In a mower's height adjuster, this part carries the turn of a hand dial down to a ring-shaped cam and shuts in a return spring. Take the cam's three screw bosses as z = 0; they lie evenly spaced on a 101 mm circle. The cam's wall stands inside 41 mm radius, and one 37-degree stretch of it, from 37.2 to 40.5 mm radius, rises to z = 48.5; seen from above, its middle is 27 degrees clockwise from one of the bosses. The lid's bearing collar ends at z = 45.3, with a 14.7 mm bore and above it, at z = 53 to 56, a seat for a 14 x 2 O-ring. The dial sits at z = 68, must go on one way only, with its key 173 degrees clockwise from the middle of that stretch, and is screwed down. The spring is 26 mm across, of 1.2 mm wire, and pushes up with 14 N, while the cutting head under it rests on the cam; a jammed adjuster may see 3 N m. Make 30,000 yearly.

It turns against the lid and an O-ring for years without care, so acetal suits it: low friction and little swelling in the damp.

The body is a cup of 94 mm with 2.6 mm walls, set over the cam's wall and screwed to it by three ears. The roof is at z = 45, 0.3 mm clear of the lid's collar. The spring's push therefore runs through the ears and their screws, under 5 N each, back to the cam, which the head presses down; the collar only catches the drum when something lifts the head off the cam. The cam's high stretch stands in a slot in the roof with about 0.2 mm at each end, so a jammed dial loads that edge and not just the small screws.

A 14 mm shaft rises from the roof. It has no draft where the O-ring runs, and a cone above leads the ring on. On top is a 10 mm hexagon with one corner cut off, so the dial's scale cannot be misplaced. A short ring under the roof centres the spring, and the shaft is cored from below to keep its wall even.

The part in CadQuery (millimetres):

```python
"""Cam drum. Heights count from the ground under the mower: the brief's z = 0 is at DRUM_FOOT, 131."""

import math
import cadquery as cq

DRAFT = 1.0
PILOT_4 = 3.1
CLEAR_3 = 3.3
DECK_Z = 184
CAM_Z = 119
CAM_IN = 36.6
CAM_OUT = 40.6
DIAL_SWEEP = 288
DRUM_R = 47
DRUM_WALL = 2.6
DRUM_Z = 176
DRUM_FOOT = 131
DRUM_EAR = 2.5
DIAL_SHAFT = 14
DIAL_HEX = 10
RAMP_END = DIAL_SWEEP / 2 + 9  # the cam's ramp runs so far each way; its high stretch and a gap of GATE_ANGLE fill the rest of the turn
GATE_ANGLE = 14
POST_ANGLE, GATE_AT = 360 - 2 * RAMP_END - GATE_ANGLE, -RAMP_END - GATE_ANGLE / 2
DRUM_SCREWS = [GATE_AT + 120 * k for k in range(3)]
DRUM_PCD = 101
HEAD_SPRING_D = 26
DIAL_SEAT_Z = 199


def lean(height, angle=DRAFT):
    return abs(height) * math.tan(math.radians(angle))


def polar(r, angle):
    return r * math.cos(math.radians(angle)), r * math.sin(math.radians(angle))


def bolt_circle(pcd, count, start=0):
    return [polar(pcd / 2, start + k * 360 / count) for k in range(count)]


def peg(d, z0, z1, at=(0, 0), angle=DRAFT):
    """A round boss or core pin that narrows by the draft from z0 to z1."""
    axis = cq.Vector(0, 0, 1 if z1 > z0 else -1)
    cone = cq.Solid.makeCone(d / 2, d / 2 - lean(z1 - z0, angle), abs(z1 - z0), cq.Vector(*at, z0), axis)
    return cq.Workplane(obj=cone)


def drum_screws():
    return [polar(DRUM_PCD / 2, angle) for angle in DRUM_SCREWS]


def dial_key():
    """A hexagon with one corner cut off, so that the dial goes on one way only."""
    corners = bolt_circle(DIAL_HEX / math.cos(math.radians(30)), 6)
    cut = [tuple((a + b) / 2 for a, b in zip(corners[0], corners[k])) for k in (-1, 1)]
    return cut + corners[1:]


roof, foot, neck = DRUM_Z - DRUM_WALL, DRUM_FOOT, DECK_Z + 4.5

drum = peg(2 * DRUM_R, foot, DRUM_Z).faces(">Z").edges().fillet(1.5 * DRUM_WALL)

ear = (
    cq.Workplane("XY", origin=(0, 0, foot))
    .moveTo(DRUM_R - 2, -4.5)
    .lineTo(DRUM_PCD / 2 + 0.5, -4.5)
    .tangentArcPoint((4, 4))
    .vLine(1)
    .tangentArcPoint((-4, 4))
    .lineTo(DRUM_R - 2, 4.5)
    .close()
    .extrude(DRUM_EAR, taper=DRAFT)
)
for angle in DRUM_SCREWS:
    drum = drum.union(ear.rotate((0, 0, 0), (0, 0, 1), angle))
for at in drum_screws():
    drum = drum.cut(peg(CLEAR_3, foot + DRUM_EAR, foot, at))

drum = drum.cut(peg(2 * (DRUM_R - DRUM_WALL), foot, roof).faces(">Z").edges().fillet(DRUM_WALL / 2))

shaft = (
    cq.Workplane("XZ")
    .polyline(
        [
            (0, DRUM_Z),
            (DIAL_SHAFT / 2 + lean(DECK_Z - DRUM_Z), DRUM_Z),
            (DIAL_SHAFT / 2, DECK_Z),
            (DIAL_SHAFT / 2, neck - 1.4),
            (DIAL_SHAFT / 2 - lean(1.4, 30), neck),
            (0, neck),
        ]
    )
    .close()
    .revolve(360, (0, 0, 0), (0, 1, 0))
)
spring_ring = peg(HEAD_SPRING_D - 2.8, roof + 1, roof - 4).cut(peg(HEAD_SPRING_D - 7, roof - 4, roof + 1))
key = (
    cq.Workplane("XY", origin=(0, 0, neck))
    .polyline(dial_key())
    .close()
    .extrude(DIAL_SEAT_Z - neck, taper=0.5)
)
drum = drum.union(shaft).union(spring_ring).union(key)
drum = drum.cut(peg(DIAL_SHAFT - 5.6, roof, neck - 3.5))
drum = drum.cut(peg(PILOT_4, DIAL_SEAT_Z, DIAL_SEAT_Z - 11.5, angle=0.5))

# the cam's high stretch stands in this slot
inner, outer = CAM_IN + lean(DRUM_Z - CAM_Z, 0.6) - 0.3, CAM_OUT + 0.8 - lean(DRUM_Z - CAM_Z, 0.6)
slot = (
    cq.Workplane("XZ")
    .polyline([(inner, roof - 1), (outer, roof - 1), (outer, DRUM_Z + 1), (inner, DRUM_Z + 1)])
    .close()
    .revolve(POST_ANGLE - 2.6, (0, 0, 0), (0, 1, 0))
    .rotate((0, 0, 0), (0, 0, 1), RAMP_END + 1.3)
)
drum = drum.cut(slot)

result = drum
```
